We need the rear fork by which an air cylinder hangs on a machine's bracket and swings. The datum is the cylinder's rear face, on its axis.

- Cylinder face: 40 mm square, with corners cut by a 52 mm circle. Four M6 threads on a 28 mm square run from 7 to 17 mm deep.
- A 26 mm seat in the middle is free to 1.2 mm deep, where a retaining ring lies.
- Bracket eye: 10 mm wide, 12 mm outer radius, on an arm 10 mm wide and up to 24 mm deep. It swings at least 30 degrees each way.
- Pin: 9.94 mm, its axis 20 mm behind the face. The pin's retainers leave 20.2 mm between them.
- Load: 491 N toward the bracket, 378 N away from it.
- The fork must come off with hand tools and resist indoor rust.
- 5,000 pieces a year.

A thin flange with a slotted boss would waste most of a solid block. It is investment cast in C45 steel, and only the mounting face, pilot, slot, ear faces and holes are machined. Nickel plating keeps rust off.

A pilot, 25.9 mm across and 1 mm high, centres the fork in the seat and stays clear of the retaining ring. The flange is 5 mm thick, so an M6 x 20 screw engages 8 mm of thread. The boss is 24 mm across; with its 1 mm fillet it leaves 1.8 mm to the 10 mm screw heads.

The slot is 10.3 mm wide and open on both sides. Its root lies 14 mm from the pin, 2 mm clear of the eye. The ears are 20 mm across the outside, to fit between the pin's retainers. Each is 4.85 mm thick, and 491 N gives 5 MPa in the holes.

The model, in CadQuery:

```python
"""Clevis."""

import cadquery as cq

LEAD = 0.3  # lead-in chamfer of seats, bores and spigots
SIDE = 40
DIAGONAL = 52
BOLT_PITCH = 28
SEAT_D = 26
FLANGE_T, BOSS_D, EARS_W, EAR_CHAMFER = 5, 24, 20, 4
PIN_X, EAR_PAST_PIN, PIN_D = 20, 10, 10
CLEVIS_L = PIN_X + EAR_PAST_PIN
SLOT_W = 10.3  # for a 10 wide eye
EYE_ROOM, BOSS_FILLET = 14, 1  # from the pin to the slot's root; radius at the flange
SLOT_ROOT_X = PIN_X - EYE_ROOM
PILOT_D, PILOT_L = SEAT_D - 0.1, 1  # centres the clevis in the rear seat
SCREW_HOLE_D = 6.6


def body_outline(length):
    """The square with cut corners that tube and clevis flange share."""
    corners = cq.Workplane("YZ").circle(DIAGONAL / 2).extrude(length)
    return cq.Workplane("YZ").rect(SIDE, SIDE).extrude(length).intersect(corners)


def clevis_body():
    """Flange, pilot and slotted boss."""
    ears = cq.Workplane("XY").box(2 * CLEVIS_L, EARS_W, SIDE, centered=(False, True, True))
    slot = (
        cq.Workplane("XY", origin=(SLOT_ROOT_X, 0, 0))
        .box(CLEVIS_L, SLOT_W, SIDE, centered=(False, True, True))
    )
    pilot = (
        cq.Workplane("YZ")
        .circle(PILOT_D / 2)
        .extrude(-PILOT_L)
        .faces("<X")
        .edges()
        .chamfer(LEAD)
    )
    root = cq.selectors.BoxSelector(
        (FLANGE_T - 0.1, -BOSS_D / 2 - 1, -BOSS_D / 2 - 1),
        (FLANGE_T + 0.1, BOSS_D / 2 + 1, BOSS_D / 2 + 1),
        boundingbox=True,
    )
    return (
        cq.Workplane("YZ")
        .circle(BOSS_D / 2)
        .extrude(CLEVIS_L)
        .faces(">X")
        .edges()
        .chamfer(EAR_CHAMFER)
        .intersect(ears)
        .union(body_outline(FLANGE_T))
        .edges(root)
        .fillet(BOSS_FILLET)
        .cut(slot)
        .union(pilot)
    )


screw_holes = (
    cq.Workplane("YZ")
    .rarray(BOLT_PITCH, BOLT_PITCH, 2, 2)
    .circle(SCREW_HOLE_D / 2)
    .extrude(CLEVIS_L, both=True)
)
pin_hole = (
    cq.Workplane("XZ", origin=(PIN_X, 0, 0))
    .circle(PIN_D / 2)
    .extrude(EARS_W, both=True)
)
clevis = clevis_body().cut(screw_holes).cut(pin_hole)

result = clevis
```
